- Two hollow aluminium half-balls have to become one ball, which carries an 8 kg robot. This part joins them from inside, unseen.
- Datum: the ball's centre, with the seam at z = 0.
- Each half has a straight inner band of radius 78.59, 8 mm high from the seam. Beyond it the wall curves inward on a sphere of radius 79.
- The halves are 2 mm thick at the rim and butt together. They already wear their rubber coats, so nothing may pass through the wall.
- Load: 79 N from the floor, anywhere on the seam as the ball rolls.
- The part goes into one half first; the other half is then pushed over it.
- 1,000 a year.

With no way through the wall, the joint has to be bonded, and what counts is area on both sides of the seam. A strip 16 mm wide covers both straight bands and stops before the wall curves in. Each half gets 2π × 78.5 × 8, or about 3,900 mm² of adhesive. Even if all 79 N pulled on one side, that is 0.02 MPa.

The strip is laser-cut from 2 mm aluminium 5052-H32 and rolled. A ring turned from solid bar would waste most of it.

Its ends stay open by 1°, a gap of 1.4 mm. Squeezing that shut takes 1.4/π = 0.4 mm off the diameter, so the hoop slips into the first half and springs back out. At radius 78.51 it leaves 0.08 mm for the adhesive.

CAD program (build123d, mm):

```python
"""Ball hoop."""

import math
from build123d import *

BALL_R = 85
TREAD_T = 4
BALL_WALL = 2
HOOP_W = 16


def outline(points, plane=Plane.XY, radius=0):
    """A closed polygon on the plane, with its corners rounded."""
    if sum(a[0] * b[1] - a[1] * b[0] for a, b in zip(points, [*points[1:], points[0]])) < 0:
        points = points[::-1]
    with BuildSketch(plane) as sketch:
        Polygon(*points, align=None)
        if radius:
            fillet(sketch.vertices(), radius)
    return sketch.sketch


def ring(points, way=0, arc=360, mode=Mode.ADD):
    """Revolves a section of (radius, z) about z, from the direction way through arc."""
    revolve(outline(points, Plane.XZ.rotated((0, 0, way))), Axis.Z, arc, mode=mode)


HOOP_R, HOOP_T, HOOP_ARC = math.sqrt((BALL_R - TREAD_T - BALL_WALL) ** 2 - (HOOP_W / 2) ** 2) - 0.08, 2, 359

with BuildPart() as hoop:
    ring([(HOOP_R - HOOP_T, -HOOP_W / 2), (HOOP_R, -HOOP_W / 2), (HOOP_R, HOOP_W / 2), (HOOP_R - HOOP_T, HOOP_W / 2)], 0, HOOP_ARC)

result = hoop.part
```
